- Front shell of an RJ45 jack: guides and latches the plug, parts eight spring contacts, seats in a panel.
- Datum: x from the centre, y back from the face, z up from the underside (mm).
- Plug, IEC 60603-7: opening 11.91 x 6.83, floor at z 7.0. Its latch passes a 4.06 slot and catches at y 2.4 across 6.3, between z 15.4 and 17.2. Pull: 50 N.
- Contacts: 0.48 wide at 1.02 pitch, rising at 25° and springing upward; each stays in a 0.71 lane around y 10 to 11. The front bends of contacts 1 and 8 are 1.1 wide and reach forward to y 1.27 and down to z 1.17.
- Panel: body 15.8 wide; top corner stops at y 2.3; catch ledge at y 12.4, z 18.9.
- Circuit board: front at y 12.4; two rows of pins, at z 6.8 and 10.95, stand 0.7 out of it. Contact carrier, from y 2.2: 11.8 wide from z 2.25 to 4.4, then two rails, 8.5 apart and 10.6 over their outsides, up to z 6.9.
- Rear housing: neck 13.6 wide. Four latches 3.4 high, at z 4.5 and 14.4, reach x ±7.3 and end at y 16.75. It snaps on once.
- Indoor use, V-0 plastic.
- 5,000,000 a year.

The housing must hold a plug at one end and snap over a second housing at the other. It is moulded in ABS V0 along the plug's axis, with side slides for four latch windows.

Two shoulders, 2.4 mm deep and 1.8 high, hold the plug's latch. If one takes all 50 N, it sees 50 / (2.4 x 1.8) = 12 MPa in shear.

The comb's slots are 0.62 mm wide, inside the 0.71 lane. Its fins are 0.40 mm thick and narrow to 0.10 at their points, which lead the contacts in.

The wings are about 1 mm thick and spring 0.41 mm over the latches. Slits at their roots start the bending at y 11.6, which is 5.3 mm from the windows' rear edges: 1.5 x 1 x 0.41 / 5.3² = 2.2% strain. Without the slits the length is 4.5 mm and the strain 3.0%, too much for this ABS.

CAD program (CadQuery, mm):

```python
"""Front housing."""

from math import cos, radians, sin, tan
import cadquery as cq

WIDTH = 15.8
WALL = 1.0
PLAY = 0.1
DRAFT = 0.5
EDGE_R = 0.3
FACE_R = 0.2
MARGIN = 2 * PLAY  # a latch's clearance, twice the moulding tolerance
FAR = 20.0  # clear of every piece
PLUG_W, PLUG_H, PLUG_Z, PITCH = 11.91, 6.83, 7.0, 1.02
STEP_W, STEP_Z, KEY_W, KEY_Z, CATCH_Y = 6.3, 15.4, 4.06, 17.2, 2.4
STOP_Y, STOP_Z, PLUG_NOSE_Y, PLUG_NOSE_Z = 8.6, 10.1, 10.8, 12.0  # a latched plug has about 0.2 of play
LANES = [(4.5 - pin) * PITCH for pin in range(1, 9)]
FACE_W, FACE_H, FACE_Z = 15.0, 18.06, 0.15
CREST_Y, CREST_Z = 12.4, 18.9  # the roof is a ramp and ledge for the panel's catch
NOTCH_X, NOTCH_Y, NOTCH_Z = 6.0, 2.3, 16.8
WING_X, WING_Y, WING_Z = 6.85, 18.0, 17.9
SHELF_X, SHELF_Y, SHELF_Z = 4.0, 14.0, 17.0
RELIEF_W, RELIEF_Y = 0.4, 11.6  # a slit at each wing's root lets it spring over its latches
WINDOW_Y, WINDOW_H, WINDOW_R, WINDOW_ZS = (14.0, 16.9), 3.6, 0.7, (4.5, 14.4)
LEDGE_W, LEDGE_Z, LEDGE_DEPTH, LEAD_IN, LEAD_DEPTH = 13.3, 5.8, 0.25, 0.3, 0.8
ICON_W, ICON_Z, ICON_DEPTH = 5.3, (1.5, 3.1), 0.9
TRACK_Y, HOOD_Y, HOOD_Z = 2.1, 3.3, (5.9, 6.55)
COMB_Y, COMB_DEPTH, GROOVE_W, FIN_POINT = (10.0, 11.1), 1.1, 0.62, 0.15  # deeper fins won't fill
ROOF_CORE_X, ROOF_CORE_Y, ROOF_CORE_Z = (4.4, 6.2), 3.4, (15.0, 16.9)
BOARD_T = 1.6
HOLE_D = 1.0
STRIP_T = 0.4
PIN_L = 2.3
PIN_OUT = PIN_L - BOARD_T
ARM_Y = 4.9
ARM_ANGLE = 25
INNER_Y, INNER_Z = 4.4, 4.4
OUTER_Y, OUTER_Z, OUTER_W = 3.8, 3.7, 1.1  # axis and width of the front bends of contacts 1 and 8, which a six-position plug presses further down
BEND_R, OUTER_R = (
    (PLUG_Z - z) * cos(radians(ARM_ANGLE)) - (ARM_Y - y) * sin(radians(ARM_ANGLE)) - STRIP_T / 2
    for y, z in ((INNER_Y, INNER_Z), (OUTER_Y, OUTER_Z))
)
RAIL_X = (4.25, 5.3)
RAIL_Z = (-BEND_R - STRIP_T / 2, 2.5)
FLANGE_X = (4.7, 5.9)
AXIS_Z = 8.2
ROW = 4.1
UPPER_CRANK = (1.35, 50)
UPPER_Z = AXIS_Z + ROW - UPPER_CRANK[0]
REAR_W = 15.7


def rectangle(width, height, r=0):
    """A centred rectangle, with rounded corners if r is given."""
    sketch = cq.Sketch().rect(width, height)
    return sketch.vertices().fillet(r) if r else sketch


def block(x, y, z, taper=0, r=0):
    """A rectangle at y[0], extruded to y[1]. x is a centred width, or the (inside, outside) of a mirrored pair."""
    pair = isinstance(x, tuple)
    low, high = x if pair else (-x / 2, x / 2)
    width, height, depth = high - low, z[1] - z[0], y[1] - y[0]
    plane = cq.Workplane("XZ", origin=((low + high) / 2, y[0], sum(z) / 2))
    near = rectangle(width, height, r)
    if taper:
        spread = -depth * tan(radians(taper))
        far = rectangle(width + 2 * spread, height + 2 * spread, r + spread if r else 0)
        body = plane.placeSketch(near, far.moved(cq.Location((0, 0, -depth)))).loft(ruled=True)
    else:
        body = plane.placeSketch(near).extrude(-depth)
    return body.mirror("YZ", union=True) if pair else body


def about(middle, size):
    return middle - size / 2, middle + size / 2


def symmetric(half):
    return [*half, *((-x, y) for x, y in reversed(half))]


def slope(length):
    return length * tan(radians(DRAFT))


def arm_top(y):
    """The height of a plug contact's upper face at y."""
    return PLUG_Z + (y - ARM_Y) * tan(radians(ARM_ANGLE))


def plug_room():
    """The RJ45 opening, nominal at three quarters of its depth, with its stop face, latch steps and lead-in."""
    # its walls have twice the standard's draft
    grow, middle = 1.5 * slope(STOP_Y), PLUG_Z + PLUG_H / 2
    lead_in = (
        cq.Workplane("XZ", origin=(0, 0, middle))
        .placeSketch(
            rectangle(PLUG_W + 2 * LEAD_IN, PLUG_H + 2 * LEAD_IN).moved(cq.Location((0, -LEAD_IN, 0))),
            rectangle(PLUG_W, PLUG_H).moved(cq.Location((0, 0, -LEAD_DEPTH))),
        )
        .loft(ruled=True)
    )
    return (
        block(PLUG_W + grow, (0, COMB_Y[0]), about(middle, PLUG_H + grow), DRAFT)
        .cut(block(WIDTH, (STOP_Y, FAR), (STOP_Z, FAR)))
        .union(block(STEP_W + grow, (0, PLUG_NOSE_Y), (PLUG_NOSE_Z, STEP_Z), DRAFT))
        .union(block(KEY_W, (0, CATCH_Y), (middle, KEY_Z)))
        .union(lead_in)
    )


def windows():
    """The two latch windows of a wing, drawn in y and z and cut through both wings."""
    return (
        cq.Workplane("YZ")
        .pushPoints([(sum(WINDOW_Y) / 2, z) for z in WINDOW_ZS])
        .placeSketch(rectangle(WINDOW_Y[1] - WINDOW_Y[0], WINDOW_H, WINDOW_R))
        .extrude(WIDTH, both=True)
    )


inward, track, outer = (TRACK_Y, CREST_Y), INNER_Z + RAIL_Z[0], OUTER_R + STRIP_T / 2
sections = [
    rectangle(width, z[1] - z[0], EDGE_R).moved(cq.Location((0, sum(z) / 2, -y)))
    for y, width, z in (
        (0, FACE_W, (FACE_Z, FACE_Z + FACE_H)),
        (CREST_Y, WIDTH, (0, CREST_Z)),
        (WING_Y, REAR_W, (PLAY, WING_Z)),
    )
]
housing = cq.Workplane("XZ").placeSketch(*sections).loft(ruled=True)
housing = housing.faces("<Y").edges().fillet(FACE_R)

# two wings with latch windows, and the shelves beside the panel's catch
housing = (
    housing.cut(block(2 * WING_X, (CREST_Y, WING_Y), (-WALL, SHELF_Z), -DRAFT))
    .cut(block(2 * WING_X, (SHELF_Y, WING_Y), (0, FAR), -DRAFT))
    .cut(block(2 * SHELF_X, (CREST_Y, SHELF_Y), (0, FAR)))
    .cut(block((WING_X - RELIEF_W, WING_X), (RELIEF_Y, SHELF_Y), (0, FAR)))
    .cut(block((RAIL_X[1], WING_X), (RELIEF_Y, CREST_Y), (-WALL, SHELF_Z)))
    .cut(windows())
)

# face: notches that stop on the panel, ledge and icon slot
housing = (
    housing.cut(block((NOTCH_X, WIDTH), (0, NOTCH_Y), (NOTCH_Z, FAR)))
    .cut(block(LEDGE_W, (0, LEDGE_DEPTH), (LEDGE_Z, PLUG_Z)))
    .cut(block(ICON_W, (0, ICON_DEPTH), ICON_Z, r=EDGE_R))
)

# from behind: room for the plug's latch, the contact carrier's track, the outer contacts' bends, cores, and room for the tips of the contacts and of the board's pins
housing = (
    housing.cut(block(STEP_W, (CATCH_Y, CREST_Y), (STEP_Z - 2 * PLAY, KEY_Z), -DRAFT))
    .cut(block(2 * (RAIL_X[1] + PLAY), inward, (track, PLUG_Z + PLAY), -DRAFT))
    .cut(block(2 * (FLANGE_X[1] + MARGIN), inward, (track, INNER_Z + MARGIN), -DRAFT))
    .cut(block(about(LANES[0], OUTER_W + MARGIN), (OUTER_Y - outer - PLAY, CREST_Y), (OUTER_Z - outer, HOOD_Z[0]), -DRAFT))
    .cut(block(ROOF_CORE_X, (ROOF_CORE_Y, CREST_Y), ROOF_CORE_Z, -DRAFT, EDGE_R))
    .cut(block(PLUG_W, (COMB_Y[1], CREST_Y), (PLUG_Z, PLUG_NOSE_Z - WALL)))
    .cut(block(PLUG_W, (CREST_Y - PIN_OUT - PLAY, CREST_Y), (PLUG_Z, UPPER_Z + HOLE_D / 2)))
)

# between the rails the floor reaches over the contacts' bends; then the opening
hood = (
    cq.Workplane("YZ")
    .polyline([(TRACK_Y, HOOD_Z[0]), (HOOD_Y, HOOD_Z[1]), (HOOD_Y, PLUG_Z), (TRACK_Y, PLUG_Z)])
    .close()
    .extrude(RAIL_X[0] - PLAY, both=True)
)
housing = housing.union(hood).cut(plug_room())

# comb: its slots slope with the contacts, which press on their roofs; pointed fins lead them back in
side, roof = GROOVE_W / 2, arm_top(COMB_Y[0])
slot = symmetric([(side + FIN_POINT, -COMB_DEPTH), (side, 2 * FIN_POINT - COMB_DEPTH), (side, 0)])
edge = LANES[0] + side + FIN_POINT
profile = [(edge, INNER_Z), *((lane + x, roof + z) for lane in LANES for x, z in slot), (-edge, INNER_Z)]
depth = COMB_Y[1] - COMB_Y[0]
comb = cq.Solid.extrudeLinear(
    cq.Wire.makePolygon([cq.Vector(x, COMB_Y[0], z) for x, z in profile], close=True),
    [],
    cq.Vector(0, depth, depth * tan(radians(ARM_ANGLE))),
)
housing = housing.cut(cq.Workplane(obj=comb))

result = housing
```
